The long guard railings on our gantry's platforms need their middle rail. The two posts are 40 x 40 mm steel tube with their centres 1,140 mm apart. The hand rail's underside is 1,110 mm above the floor, and the toe board's top edge is at 110 mm. No opening between them may be higher than 500 mm.

Assume a knee or a boot pushing with 300 N at mid-length. The rail goes in after the posts are standing and is never taken out. Quantity: 1,320 a year.

Between toe board and hand rail lie 1,000 mm, and neither opening may pass 500. Any rail does that if it sits near the middle. With its centre at 620 mm, a 30 mm rail leaves 495 below and 475 above.

I take 30 x 30 x 2 hollow section in S235 and saw it square to 1,098 mm, 2 mm less than the distance between the posts' faces. It needs no holes and no end plates. At mid-length the push gives 300 x 1,098 / 4 / 1,865 = 44 MPa, so the thin wall is enough. At 30 mm it is narrower than the 40 mm posts, which leaves a 5 mm ledge on each side for the weld.

A rail of the full 1,100 mm has no air between posts that already stand, and a pair that stands a millimetre too close keeps it out. At 1,098 mm it still goes in between such a pair; the weld bridges the 1 mm at each end.

The part in build123d (millimetres):

```python
"""Long knee rail."""

import math
from build123d import *

RAILING_TUBE = (40, 2.5)
RAILING_SPANS = {"Long": 1140, "Short": 390}
KNEE_TUBE = (30, 2)
KNEE_AIR = 1  # at each end, since the posts already stand; the weld bridges it


def outline(*points):
    """A sketch through corners (x, y) or (x, y, radius)."""
    edges, ends = [], []
    for a, b, c in zip(points[-1:] + points[:-1], points, points[1:] + points[:1]):
        p = Vector(*b[:2])
        u, v = (Vector(*a[:2]) - p).normalized(), (Vector(*c[:2]) - p).normalized()
        if len(b) > 2 and b[2]:
            half = math.acos(u.dot(v)) / 2
            ends.append((p + u * (b[2] / math.tan(half)), p + (u + v).normalized() * (b[2] / math.sin(half) - b[2]), p + v * (b[2] / math.tan(half))))
            edges.append(Edge.make_three_point_arc(*ends[-1]))
        else:
            ends.append((p, p, p))
    return closed(edges + [Edge.make_line(a[2], b[0]) for a, b in zip(ends, ends[1:] + ends[:1])])


def closed(edges):
    sketch = Face(Wire(edges))
    return sketch if sketch.normal_at().Z > 0 else Face(Wire([edge.reversed(reconstruct=True) for edge in edges[::-1]]))


def rect(x0, x1, y0, y1, r=0.0):
    return outline((x0, y0, r), (x1, y0, r), (x1, y1, r), (x0, y1, r))


def prism(sketch, z0, z1, plane=Plane.XY, mode=Mode.ADD, taper=0.0, edge=0.0):
    """Extrudes a sketch from z0 to z1 over a plane; with taper it narrows toward z1, where its edge may be rounded."""
    if not taper:
        extrude(plane.offset(z0) * sketch, amount=z1 - z0, dir=plane.z_dir, mode=mode)
        return
    with BuildPart() as tapered:
        extrude(sketch, amount=abs(z1 - z0), taper=taper)
        if edge:
            fillet(tapered.faces().sort_by(Axis.Z)[-1].edges(), edge)
        if z1 < z0:
            mirror(about=Plane.XY, mode=Mode.REPLACE)
    add(plane.offset(z0) * tapered.part, mode=mode)


def cut(sketch, z0, z1, plane=Plane.XY):
    prism(sketch, z0, z1, plane, Mode.SUBTRACT)


def box_section(w, h, wall, length):
    """EN 10210 hollow section along z, from z = 0."""
    with BuildPart() as tube:
        prism(rect(-w / 2, w / 2, -h / 2, h / 2, 1.5 * wall), 0, length)
        cut(rect(wall - w / 2, w / 2 - wall, wall - h / 2, h / 2 - wall, 0.5 * wall), 0, length)
    return tube.part


POST = RAILING_TUBE[0]
length = RAILING_SPANS["Long"] - POST - 2 * KNEE_AIR

result = box_section(KNEE_TUBE[0], *KNEE_TUBE, length).moved(Pos(0, 0, KNEE_AIR))  # the first post's face is at z = 0
```
